Each hip hangs on a bar that slides sideways in the waist's cross-member, to suit the wearer's width. One design has to serve both sides.

Figures are for the middle setting: x from the wearer's middle, y from the bar's mid-height, depth forward from its back face.
- Travel is ±36 in steps of 9.
- Channel: 44.2 high and 18.2 deep, ending at x 147. Inside x 90 it is 48.2 high; that step must stop the bar at its widest.
- A fixed M6 lock screw crosses it at x 134, y 13 on the wearer's left, and at y -13 on the right.
- Hip arm: a recess from x 201 to 207 takes the bar's end. Two M8 screws enter it at y ±13, depth 10.
- Three cables, 9 wide together and up to 3.2 thick, run along the back and turn forward at the inner end. At the narrowest setting the two bars nearly meet.

An estimated 51 N m of twist reverses at every step. It must slide without grease. 100 a year.

The bar works in twist, so it stays as solid as the cables allow: 44 × 18 in 6061-T6, milled from plate. Hard anodising with PTFE lets it slide dry.

It runs from x 38 to 207. At the widest setting 73 mm remains in the channel, more than one and a half times the bar's height. Ears 48 high at the inner end then meet the channel's step. At the narrowest, the two bars are 4 mm apart.

Nine holes, 6.2 across and 9 apart, take the lock screw. Two M8 threads, 17 deep, hold the arm.

The cables lie in a groove 10 wide and 5 deep, with a rebate for a cover strip. An open slot at the inner end lets them turn forward even when the bars nearly meet. A pocket 9 deep saves mass. It ends at x 111, so it stays inside the cross-member at the widest setting, and the free length keeps its thickness.

Turned end for end, the bar fits the other side.

The model, in build123d:

```python
"""Width bar. Built about the middle of its height; turned end for end, it serves the right side.

X runs from the wearer's middle to the left, and Z forward from the hip's axis: the bar's back face lies at Z 116.1.
"""

import math
from build123d import *

HIP_HALF_WIDTH = 188  # middle of the waist to the hip module's inner face
WAIST_TRAVEL = (-36, 36)
WIDTH_PITCH = 9
HOUSING_IN = 13
BAR_EAR = 2
EAR_RAMP = 3.5
PLAY = 0.1
CORNER = 3.2  # inside corners take a 6 mm cutter
GROOVE_W = 10
GROOVE_DEPTH = 5
GROOVE_COVER = (135, 13, 1)
GROOVE_REBATE = 1.1
ARM_Y = 198
WIDTH_BAR_THREAD = 17
WIDTH_BAR_H, WIDTH_BAR_T, WIDTH_BAR_IN, WIDTH_BAR_SEAT, WIDTH_BAR_EARS, WIDTH_BAR_NOTCH, WIDTH_LOCK = 44, 18, 38, 6, 54, 18, (134, 13)
BAR_COVER_X = 133
BOX_W = 300
BOX_BACK = 113
BOX_WALL = 2.5
BACK_PLATE_T = 3
MEMBER_Z = BOX_BACK + BACK_PLATE_T
MEMBER_L = BOX_W - 2 * BOX_WALL - 1
BAR_POCKET_W = 20
BAR_POCKET_X = (WIDTH_BAR_IN + WIDTH_BAR_NOTCH + 14, MEMBER_L / 2 - WAIST_TRAVEL[1] - BAR_POCKET_W / 2)  # it stays inside the cross-member at the widest setting
THREADS = {3: (0.5, 3.4, 5.5, 2.5), 4: (0.7, 4.5, 7, 3), 5: (0.8, 5.5, 8.5, 4), 6: (1, 6.6, 10, 5), 8: (1.25, 9, 13, 6)}
CUT = Mode.SUBTRACT


def centred(width):
    return -width / 2, width / 2


def above(points, z):
    """Places on a face that looks up."""
    return [Pos(x, y, z) for x, y in points]


def round_corners(sketch, corners):
    for x, y, r in corners:
        fillet(sketch.vertices().sort_by_distance((x, y, 0))[0], r)


def outline(*corners):
    """A polygon; a corner's third number is its radius."""
    with BuildSketch() as sketch:
        Polygon(*[c[:2] for c in corners], align=None)
        round_corners(sketch, [c for c in corners if len(c) > 2 and c[2]])
    return sketch.sketch


def oblong(x0, x1, y0, y1, r=0):
    return outline((x0, y0, r), (x1, y0, r), (x1, y1, r), (x0, y1, r))


def groove(corners, width):
    """A round-ended groove along a path with rounded corners."""
    edges = [Edge.make_line(run[1], run[2]) if run[0] == "line" else Edge.make_three_point_arc(*[arc_point(run, f) for f in (0, 0.5, 1)]) for run in runs_of(corners)]
    with BuildSketch() as sketch:
        SlotArc(Wire(edges), width)
    return sketch.sketch


def layer(sketch, start, end, mode=Mode.ADD, plane=Plane.XY):
    """Extrudes a sketch between two heights above a plane."""
    extrude(plane.offset(start) * sketch, end - start, dir=plane.z_dir, mode=mode)


def rounds(points, d, start, end, mode=Mode.ADD):
    with Locations(*above(points, (start + end) / 2)):
        Cylinder(d / 2, end - start, mode=mode)


def broken(profile):
    """A profile of (radius, z) whose corners with a third number are chamfered by it."""
    points = []
    for k, corner in enumerate(profile):
        here = Vector(corner[:2])
        neighbours = (profile[k - 1], profile[(k + 1) % len(profile)])
        points += [tuple(here + (Vector(p[:2]) - here).normalized() * corner[2])[:2] for p in neighbours] if len(corner) > 2 else [corner]
    return points


def turned(profile):
    with BuildPart() as body:
        with BuildSketch(Plane.XZ):
            Polygon(*broken(profile), align=None)
        revolve(axis=Axis.Z)
    return body.part


def sink(places, profile):
    tool = turned(profile)
    with Locations(*places):
        add(tool, mode=CUT)


def blind(places, d, depth, core, lead=0):
    """A tapped or reamed hole whose drill goes on to its point."""
    deep = depth + max(1.6 * (d - core), 0.8)
    sink(places, [(0, 0), (d / 2 + lead, 0)] + [(d / 2, -lead)] * bool(lead) + [(d / 2, -depth), (core / 2, -depth), (core / 2, -deep), (0, -deep - 0.18 * core)])


def tapped(places, d, depth):
    blind(places, d, depth, d - THREADS[d][0])


def top_edges(part, plane_z=None):
    faces = part.faces().filter_by(Plane.XY)
    return (faces.sort_by(Axis.Z)[-1] if plane_z is None else faces.filter_by_position(Axis.Z, plane_z - 0.01, plane_z + 0.01)[0]).outer_wire().edges()


def runs_of(corners):
    """("line", start, end) and ("arc", centre, start, degrees) along a path whose inner corners are (x, y, radius)."""
    points, runs = [Vector(c[:2]) for c in corners], []
    start = points[0]
    for before, corner, after, (*_, r) in zip(points, points[1:], points[2:], corners[1:]):
        come, go = (corner - before).normalized(), (after - corner).normalized()
        turn = math.atan2(come.cross(go).Z, come.dot(go))
        reach = r * math.tan(abs(turn) / 2)
        entry = corner - come * reach
        runs += [("line", start, entry), ("arc", entry + Vector(-come.Y, come.X) * math.copysign(r, turn), entry, math.degrees(turn))]
        start = corner + go * reach
    return runs + [("line", start, points[-1])]


def arc_point(run, share):
    _, centre, start, degrees = run
    return centre + (start - centre).rotate(Axis.Z, degrees * share)


def bar_outline(mid, width, start, ears, top, rise=0, grow=0, r=4):
    """A slider from start to top, with its ears from that height on; grown, it is the channel."""
    half, wide = width / 2 + grow, width / 2 + BAR_EAR + grow
    side = lambda s: [(mid + s * half, start), (mid + s * half, ears, CORNER), (mid + s * wide, ears + EAR_RAMP, CORNER), (mid + s * wide, top + s * wide * rise, r)]
    return outline(*side(1), *side(-1)[::-1])


def groove_cover_outline(grow=0):
    length, wide, _ = GROOVE_COVER
    return oblong(*centred(length + 2 * grow), *centred(wide + 2 * grow), CORNER + grow)


WIDTH_BAR_Z = MEMBER_Z + PLAY
WIDTH_BAR_X = -WIDTH_BAR_Z - WIDTH_BAR_T / 2
WIDTH_BAR_OUT = HIP_HALF_WIDTH + HOUSING_IN + WIDTH_BAR_SEAT
ARM_BOLTS = [(WIDTH_BAR_X - 1, ARM_Y + y) for y in (-13, 13)]
WIDTH_BAR_BOLTS = [Pos(WIDTH_BAR_OUT, y - ARM_Y, -x) * Rot(0, 90, 0) for x, y in ARM_BOLTS]
BAR_COVER = Pos(BAR_COVER_X, 0, WIDTH_BAR_Z)

across = Plane((0, 0, 0), x_dir=(0, 1, 0), z_dir=(0, 0, 1))
with BuildPart() as bar:
    layer(bar_outline(0, WIDTH_BAR_H, -WIDTH_BAR_OUT, -WIDTH_BAR_EARS, -WIDTH_BAR_IN), WIDTH_BAR_Z, WIDTH_BAR_Z + WIDTH_BAR_T, plane=across)
    for z in (WIDTH_BAR_Z, WIDTH_BAR_Z + WIDTH_BAR_T):
        chamfer(top_edges(bar, z), 2)
    layer(groove([(0, 0), (WIDTH_BAR_OUT + 10, 0)], GROOVE_W), WIDTH_BAR_Z, WIDTH_BAR_Z + GROOVE_DEPTH, CUT)
    layer(groove_cover_outline(PLAY), 0, GROOVE_REBATE, CUT, Plane(BAR_COVER))
    layer(groove([(0, 0), (WIDTH_BAR_IN + WIDTH_BAR_NOTCH - GROOVE_W / 2, 0)], GROOVE_W), WIDTH_BAR_Z, WIDTH_BAR_Z + WIDTH_BAR_T, CUT)  # the loom rises here when the two bars meet
    layer(groove([(x, -5) for x in BAR_POCKET_X], BAR_POCKET_W), WIDTH_BAR_Z + 9, WIDTH_BAR_Z + WIDTH_BAR_T, CUT)
    rounds([(WIDTH_LOCK[0] - step, WIDTH_LOCK[1]) for step in range(WAIST_TRAVEL[0], WAIST_TRAVEL[1] + 1, WIDTH_PITCH)], 6.2, WIDTH_BAR_Z, WIDTH_BAR_Z + WIDTH_BAR_T, CUT)
    tapped(WIDTH_BAR_BOLTS, 8, WIDTH_BAR_THREAD)

result = bar.part
```
